This part carries a mower's blade motor and slides up and down to set the cutting height. Datum: blade axis, heights above the lawn at the 35 mm setting. From there it moves 10 down and 25 up.

- Motor: 52 diameter, 62 long, shaft down, face at 68.8; 22 pilot, four M4 on a 38 circle, on a 1 mm gasket squeezed to 0.8.
- Fixed guide: 64.3 bore, from 86.5 to 185.
- Springs: 14 outside, 12.2 inside, in 15 mm bores at x ±43, each pressing down with up to 12.5 N. They are reached through 8.5 mm slots in the guide. A floor at 106.5 and the slots' ends at 145.5 stop the travel.
- Lock: a cam rim with 19° flanks at height 114.2, reaching to y 33.6 and withdrawing to 41.4. Eight settings, 5 mm apart. For the lock, the guide has a slot at the rear, at least 16 mm wide and open from its foot up to 156.7, and the floor has a notch 14.4 wide, out to y 39.8.
- Below: a guard on four 2.9 mm screws, 52 circle, at height 51; a boot clamped round 64 mm just above.

Wet grass outside, motor heat inside.

A cup suits all of this: the motor stands inside and the outside is the slide. I mould it in PBT with 30% glass, which stands the motor's warmth and hardly takes up water. Nylon would swell into the 0.3 mm of play.

The outside is 64 mm, without draft, and runs up to 160. At the lowest cut the guide still holds 63 mm of it. The motor is drawn down onto four pads 0.8 mm high, which set the gasket's squeeze.

On each side a lug 4 mm thick reaches out to its spring, with a small cross to centre the coil. Its underside is at 116.5, so it meets the floor after 10 mm, and its top meets the slot's end after 25.

At the rear, nine teeth 12 mm wide form the eight grooves. Their tips stand at y 39, clear of the withdrawn cam, and the roots at 33.2 let its rim enter by more than 5 mm. A skirt below the floor takes the boot and the guard's four bosses.

CAD program (FreeCAD, mm):

```python
"""Motor support."""

import math
import FreeCAD as App
import Part
from FreeCAD import Vector

WALL = 2.5
DRAFT = math.tan(math.radians(0.6))  # taper of bosses, pads and round holes, mm a mm
SMALL_PILOT = 2.4
FLOOR_Z = 104
CUT_Z, CUT_LOW, CUT_HIGH, CUT_STEP = 35, 25, 60, 5
FALL = CUT_Z - CUT_LOW
BLADE_MOTOR_PCD = 38
BLADE_MOTOR_PILOT = 22
CUP_R, CUP_BOTTOM, CUP_FLOOR, CUP_TOP, CUP_T = 32, 51, 65, 160, 3
MOTOR_PAD_D = 7.4
MOTOR_PAD_H = 0.8
MOTOR_Z = CUP_FLOOR + CUP_T + MOTOR_PAD_H
SPRING_X = 43
LUG_T = 4
WEB_W = 8
SPRING_PAD_D = 14.4
CHIMNEY_Z = 177
LUG_Z = FLOOR_Z + WALL + FALL
RACK_W, RACK_R, RACK_ROOT, VEE = 12, 39, 33.2, math.tan(math.radians(19))  # the cam's rim and the teeth are vees, which find each other
CAM_Z = 112
CAM_T = 4.4
DISH_PCD = 52


def levels(width, height, x, *steps):
    """Rectangles round (x, 0) for a drafted loft: each step is (height, inset)."""
    wires = []
    for z, inset in steps:
        a, b = width / 2 - inset, height / 2 - inset
        wires.append(Part.makePolygon([Vector(x + sx * a, sy * b, z) for sx, sy in ((1, -1), (1, 1), (-1, 1), (-1, -1), (1, -1))]))
    return wires


def half_section(points):
    """The (radius, height) section of a round piece."""
    return Part.Face(Part.makePolygon([Vector(r, 0, z) for r, z in [*points, points[0]]]))


def pin(x, y, root, tip, d):
    """A moulded boss or core pin: d across at its tip, and drafted toward its root."""
    wide = d + 2 * DRAFT * abs(tip - root)
    return Part.makeCone(wide / 2, d / 2, abs(tip - root), Vector(x, y, root), Vector(0, 0, math.copysign(1, tip - root)))


def bore(x, y, mouth, end, d):
    """A cored hole that is d across at its mouth."""
    return pin(x, y, mouth, end, d - 2 * DRAFT * abs(end - mouth))


def polar(radius, count, start=0):
    return [(radius * math.cos(a), radius * math.sin(a)) for a in (math.radians(start + 360 * k / count) for k in range(count))]


def rack_teeth():
    """The height of each tooth's tip; the grooves between them are the cutting heights."""
    return [CAM_Z + CAM_T / 2 + CUT_Z - height + CUT_STEP / 2 for height in range(CUT_HIGH + CUT_STEP, CUT_LOW - 1, -CUT_STEP)]


def make_lug():
    """The right lug, with the cross that centres its spring."""
    r, half = SPRING_PAD_D / 2, WEB_W / 2
    neck = SPRING_X - math.sqrt(r ** 2 - half ** 2)
    start, end = Vector(neck, -half, LUG_Z), Vector(neck, half, LUG_Z)
    web = Part.makePolygon([end, Vector(CUP_R - 1, half, LUG_Z), Vector(CUP_R - 1, -half, LUG_Z), start])
    pad = Part.Arc(start, Vector(SPRING_X + r, 0, LUG_Z), end).toShape()
    lug = Part.Face(Part.Wire([*web.Edges, pad])).extrude(Vector(0, 0, LUG_T))
    inside = SUPPORT_SPRING[0] - 2 * SUPPORT_SPRING[1]
    cross = [Part.makeLoft(levels(*size, SPRING_X, (LUG_Z + LUG_T, 0.1), (LUG_Z + LUG_T + 5, 0.4)), True, True)
             for size in ((inside, 2), (2, inside))]
    return lug.multiFuse(cross)


def make_rack():
    """The toothed rack behind the cup."""
    teeth = rack_teeth()
    flank = [(RACK_R, 0.05), (RACK_R - 0.3, 0.35), (RACK_ROOT, 0.35 + VEE * (RACK_R - 0.3 - RACK_ROOT))]
    rack = [(y, z + half) for z in teeth for y, half in (*((y, -half) for y, half in reversed(flank)), *flank)]
    points = [(CUP_R - 1.5, rack[0][1] - 0.1), *rack, (CUP_R - 1.5, rack[-1][1] + 0.1)]
    profile = Part.makePolygon([Vector(-RACK_W, y, z) for y, z in [*points, points[0]]])
    toothed = Part.Face(profile).extrude(Vector(2 * RACK_W, 0, 0))
    sides = Part.makeLoft(levels(RACK_W, 2 * CUP_TOP, 0, (2 - CUP_R, -0.1), (-RACK_R - 1, 0.05)), True, True)
    return toothed.common(sides.rotated(Vector(0, 0, 0), Vector(1, 0, 0), 90))


def make_motor_support():
    """A cup for the blade motor, with a lug for a spring on each side and a rack for the eccentric behind."""
    floor = CUP_FLOOR + CUP_T
    lug = make_lug()
    cup = half_section([(BLADE_MOTOR_PILOT / 2 + 0.1, CUP_FLOOR), (CUP_R - 2.6, CUP_FLOOR), (CUP_R - 2.4, CUP_BOTTOM), (CUP_R - 0.6, CUP_BOTTOM), (CUP_R, CUP_BOTTOM + 1), (CUP_R, CUP_TOP - 1),
                        (CUP_R - 0.5, CUP_TOP), (CUP_R - 2.2, CUP_TOP), (CUP_R - 3.15, floor), (BLADE_MOTOR_PILOT / 2 + 0.1, floor)]).revolve(Vector(0, 0, 0), Vector(0, 0, 1), 360)
    pads = [pin(x, y, floor, MOTOR_Z, MOTOR_PAD_D) for x, y in polar(BLADE_MOTOR_PCD / 2, 4, 45)]  # the motor is drawn down onto these, and squeezes its gasket by a fifth
    bosses = [pin(x, y, CUP_FLOOR + 1, CUP_BOTTOM, 7.6) for x, y in polar(DISH_PCD / 2, 4)]
    support = cup.multiFuse([lug, lug.rotated(Vector(0, 0, 0), Vector(0, 0, 1), 180), make_rack(), *pads, *bosses]).removeSplitter()
    holes = [bore(x, y, CUP_BOTTOM, CUP_FLOOR + 1, SMALL_PILOT) for x, y in polar(DISH_PCD / 2, 4)]
    holes += [pin(x, y, CUP_FLOOR - 0.1, MOTOR_Z + 0.1, 4.4) for x, y in polar(BLADE_MOTOR_PCD / 2, 4, 45)]
    return support.cut(holes)


SUPPORT_SPRING = (14, 0.9, 18, 120, CHIMNEY_Z - LUG_Z - LUG_T)  # the pair gives 15 N at the lowest cut and 25 N at the highest

result = make_motor_support()
Part.show(result)
```
